A ring holds the magnets of an outer-rotor motor and closes their magnetic circuit. Heights run forward from the shoulder of the aluminium disc that carries it.
- The disc's spigot is 86.05 mm in diameter and 4 mm high. Its front 2 mm are a comb, with a gap for the rear end of each magnet. The ring is pressed on it and must stay tight at -20 °C.
- 42 magnets, 5 mm wide and 2 mm thick, are bonded inside it at heights 2 to 18. Their inner faces lie on an 82 mm circle, and about 1 T enters the ring behind them.
- An encoder magnet, 82 × 87.5 × 2 mm, is bonded in the front end on a shield 0.8 mm thick of the same diameters. Its face is at 21.7 and must run true.
- A sensor chip stands at 22.5.
- The surrounding shell leaves 100 mm.
- It spins at 2,560 rpm inside that shell, in unsealed room air.
- One per joint, 600 a year.

The ring has to conduct flux, so it is steel, and plain S235 does that well enough. Half of each magnet's flux turns into the wall: 2.5 mm at 1 T into 2 mm of steel is 1.25 T, below saturation. With an 86 mm bore that wall makes the outside 90 mm, well inside the shell.

The bore is the same from the disc to past the magnets, so one cut makes both the press seat and the bonding face. The spigot is 0.05 mm larger and stays tight in the cold.

At the front the bore opens to 87.6 mm for 2.8 mm, which takes shield and encoder magnet flush with the end at 21.7 mm. The step gives them a square seat. The wall there is 1.2 mm, but the motor magnets end before it.

I turn it from tube, inside and outside in one chucking, so it runs true and needs little balancing. Nickel plating keeps rust off.

The part in CadQuery (millimetres):

```python
"""Rotor ring."""

import cadquery as cq

BODY_D = 90
BOND = 0.05  # glue gap all round the encoder magnet and its shield
EDGE = 0.3
STATOR_D = 81
RING_L = 21.7
AIR_GAP = 0.5
MAGNET_T = 2
MAGNET_BORE = STATOR_D + 2 * AIR_GAP
RING_BORE = MAGNET_BORE + 2 * MAGNET_T
ENCODER_RING = (MAGNET_BORE, 87.5, 2)
ENCODER_SHIELD = (*ENCODER_RING[:2], 0.8)
ENCODER_SEAT_D, ENCODER_SEAT = ENCODER_RING[1] + 2 * BOND, ENCODER_RING[2] + ENCODER_SHIELD[2]

ring = (
    cq.Workplane("XY")
    .circle(BODY_D / 2)
    .circle(RING_BORE / 2)
    .extrude(RING_L)
    .faces(">Z")
    .workplane()
    .hole(ENCODER_SEAT_D, ENCODER_SEAT)
    .faces("<Z or >Z")
    .edges()
    .chamfer(EDGE)
)

result = ring
```
